Each wheel reducer of a patrol robot hangs on its axle and would spin with it. A lever on its face passes the reaction to a link. We need 240 levers a year.

Datum: the wheel's axis and the reducer's output face.

- Reducer: pilot 60 mm across and 3 high, four M6 threads 12 deep on a 70 mm circle, at 45 degrees to the upright.
- A 34 mm axle turns through the middle.
- Link: M8 bolt, 150 mm above the axis. Its washer seats 10 mm outside the datum face, and the link's middle runs 5.6 mm further out.
- The link pulls or pushes level with 310 N, and 930 N at peak.
- A housing surrounds the reducer's face: 87 mm bore, floor 12 mm from the datum. The lever leaves it through a window 66 mm wide, between radii of 43.5 and 58 mm. The housing swings 13 degrees one way and 6 the other about the axis.
- Road splash.

930 N on 150 mm is 140 N m, carried in the plane of a flat plate. So the lever is laser-cut from 10 mm 6061-T6, which also puts the link's seat at the right distance. Where the arm leaves the boss it is 35 mm wide: 930 N x 107 mm on 2,090 mm³ gives 48 MPa. The link also pulls 10.6 mm off the plate's middle. That twists the arm with 9.9 N m and adds about 10 MPa of shear there, which is little for an alloy that yields at 240 MPa.

The boss is 85 mm across, 1 mm clear of the housing all round. Its 38 mm bore clears the axle by 2. Only 2 mm remain in front of the lever, so the four screws are countersunk flush.

The arm tapers toward a 24 mm eye with an 8.2 mm hole. At the window its edge swings to about 30 mm from the middle, inside the 33 available.

A 60 mm recess, 3.5 deep, centres the lever on the pilot. Recess and holes are milled in one set-up, so the 150 mm holds, and the countersinks in a second. 6061 stands the splash without paint.

The part in CadQuery (millimetres):

```python
"""Torque lever. Piloted and screwed on the reducer's face, it stands up through the window of the axle housing.
Drawn from the wheel's axis and the reducer's face: x up, z outward."""

from math import acos, cos, sin
import cadquery as cq

CLEARANCE = {3: 3.4, 4: 4.5, 5: 5.5, 6: 6.6, 8: 9, 10: 11}
REDUCER_CIRCLE = 70
REDUCER_PILOT = 60
REDUCER_RECESS = 3.5
REDUCER_SINK = 13.5
LEVER_LENGTH = 150
LEVER_THICK = 10
LEVER_BOSS = 85
LEVER_BORE = 38
LINK_HOLE = 8.2
LINK_EYE = 24


def tapered_link(near, far, length):
    """The sketch of a link round two eyes of those radii."""
    lean = acos((near - far) / length)
    ax, ay = near * cos(lean), near * sin(lean)
    bx, by = length + far * cos(lean), far * sin(lean)
    return (
        cq.Workplane("XY")
        .moveTo(ax, ay)
        .lineTo(bx, by)
        .threePointArc((length + far, 0), (bx, -by))
        .lineTo(ax, -ay)
        .threePointArc((-near, 0), (ax, ay))
        .close()
    )


def lever_blank():
    boss = cq.Workplane("XY").circle(LEVER_BOSS / 2).extrude(LEVER_THICK)
    bore = cq.Workplane("XY").circle(LEVER_BORE / 2).extrude(LEVER_THICK)
    return tapered_link(20, LINK_EYE / 2, LEVER_LENGTH).extrude(LEVER_THICK).union(boss).cut(bore)


pilot = cq.Workplane("XY").circle(REDUCER_PILOT / 2).extrude(REDUCER_RECESS)

result = (
    lever_blank()
    .cut(pilot)
    .faces(">Z")
    .workplane(origin=(0, 0, LEVER_THICK))
    .polarArray(REDUCER_CIRCLE / 2, 45, 360, 4)
    .cskHole(CLEARANCE[6], REDUCER_SINK, 90)
    .faces(">Z")
    .workplane(origin=(0, 0, LEVER_THICK))
    .pushPoints([(LEVER_LENGTH, 0)])
    .hole(LINK_HOLE)
)
```
